Top closure of an air-operated vacuum valve; it holds the fixed end of the stem's bellows. Datum: the body's top face.

- Below: a body 90 mm across with a 64 mm bore. Its O-ring, 67 mm inside, seals against this part.
- Above: a bonnet 90 mm across with a central recess 40 mm wide and 7 mm deep. A 3 mm breather opens into the recess 4.5 mm above the bonnet's lower face and must stay free.
- Four M4 screws on an 80 mm circle clamp all three.
- Bellows: 316L, 32 mm outside, 20 mm inside. Its last diaphragm, 0.1 mm thick, is edge-welded 4 mm below the datum.
- A 10 mm stem slides through. Body and bonnet must be in line.
- Vacuum outside the bellows, air inside. 30 a year.

The part has to seal, centre two neighbours and take a very delicate weld.

A 4 mm disc of 90 mm diameter lies between body and bonnet, and its flat underside closes the O-ring. A spigot of 63.9 mm below and one of 39.9 mm above bring both neighbours into line. Each is only 2 mm high, so the upper one stays under the breather, whose edge begins 3 mm up.

A 0.1 mm diaphragm would burn away before a solid flange melted. The flange therefore ends in a lip 32 mm across and 0.4 mm thick, on a 29 mm neck. The undercut keeps the heat in the lip, so both edges melt together.

The 20 mm bore continues that of the bellows and clears the stem by 5 mm all round. 316L matches the bellows for welding. Everything round is turned, with the fragile lip last; the 4.5 mm screw holes are drilled in a jig.

The part in CadQuery (millimetres):

```python
"""Bellows flange. One spigot centres it in the body, the other centres the bonnet."""

import math
import cadquery as cq

CLEAR = {3: 3.4, 4: 4.5, 5: 5.5, 6: 6.6, 8: 9}
VALVE_D = 90
VALVE_ROOM = 64
VALVE_PCD = 80
SPIGOT_H = 2
SPIGOT_PLAY = 0.1
BELLOWS_D = 32
BELLOWS_BORE = 20
BELLOWS_FLANGE_T = 4
WELD_LIP_H, WELD_LIP_NECK, WELD_LIP_UNDERCUT = 2, 1.6, 1.5
BONNET_RECESS = (40, 7)


def boss(d, z0, z1):
    return cq.Workplane("XY", origin=(0, 0, z0)).circle(d / 2).extrude(z1 - z0)


def weld_lip(d, foot, way=1):
    """A thin rim on a neck: it melts together with the last diaphragm of a bellows, and the neck holds the heat in it."""
    neck = boss(d - 2 * WELD_LIP_UNDERCUT, foot, foot + way * WELD_LIP_NECK)
    return neck.union(boss(d, foot + way * WELD_LIP_NECK, foot + way * WELD_LIP_H))


flange = (
    boss(VALVE_ROOM - SPIGOT_PLAY, -SPIGOT_H, 0)
    .union(boss(VALVE_D, 0, BELLOWS_FLANGE_T))
    .union(boss(BONNET_RECESS[0] - SPIGOT_PLAY, BELLOWS_FLANGE_T, BELLOWS_FLANGE_T + SPIGOT_H))
    .faces("<Z or >Z")
    .edges()
    .chamfer(0.5)
    .union(weld_lip(BELLOWS_D, -SPIGOT_H, -1))
)
flange = flange.faces(">Z").workplane(origin=(0, 0, 0)).hole(BELLOWS_BORE)
flange = (
    flange.faces(">Z")
    .workplane(origin=(0, 0, 0))
    .rect(VALVE_PCD / math.sqrt(2), VALVE_PCD / math.sqrt(2), forConstruction=True)
    .vertices()
    .hole(CLEAR[4])
)

result = flange
```
